A hand torch needs a tube that shields its flame from wind. Distances run forward from the tube's rear end.

- Rear support: three metal fins on an 18.9 mm diameter, reaching 8 mm forward inside the tube. An M2.5 screw with a 5 mm head enters the lowest from below at 4.4 mm.
- Two plastic lugs on the same 18.9 mm diameter lie inside the rear edge, so little heat may travel back.
- A ceramic liner, 18.4 mm outside, 17 mm bore, lies from 54.2 to 72.2 mm. It is wrapped in 0.4 mm ceramic felt, which must be squeezed to grip, and must not fall out if the felt lets go.
- The flame nozzle ends at 61.5 mm.
- The front end bears 50 N downwards.
- It is the most visible part of the torch, and 300,000 are needed a year.

Heat, looks and the liner settle this tube. Stainless 304 stands the flame, polishes well and conducts poorly. A stock 20 × 0.5 mm welded tube is sawn to length, which costs far less than a drawn cup.

Its 19 mm bore slides over the fins' 18.9 mm diameter. Round the liner it leaves 0.3 mm for 0.4 mm of felt, so the felt is squeezed by a quarter and grips.

The tube is 74.5 mm long, so the nozzle sits 13 mm inside the mouth. There the edge is curled inwards to a 17.5 mm opening. The lip overlaps the 18.4 mm liner and keeps it in should the felt fail. The bend starts 0.8 mm beyond the liner, so curling the mouth with the liner inside does not touch the ceramic.

A 2.7 mm hole takes the screw. At that hole 50 N on the front end acts at 70 mm and gives about 26 MPa, so the thin wall is ample.

CAD program (CadQuery, mm):

```python
"""Burner tube."""

import cadquery as cq

TUBE_D, TUBE_WALL, TUBE_L, LIP_R, OUTLET_D = 20, 0.5, 74.5, 1.5, 17.5
TUBE_SCREW_U, TUBE_HOLE = -4.4, 2.7

r = TUBE_D / 2
tube = (
    cq.Workplane("YZ")
    .circle(r)
    .extrude(-TUBE_L)
    .faces("<X")
    .edges()
    .fillet(LIP_R)
    .faces(">X")
    .shell(-TUBE_WALL)
    .faces("<X")
    .workplane(origin=(0, 0, 0))
    .hole(OUTLET_D)
)
screw_hole = (
    cq.Workplane("XY", origin=(TUBE_SCREW_U, 0, -r))
    .circle(TUBE_HOLE / 2)
    .extrude(2, both=True)
)

result = tube.cut(screw_hole)
```
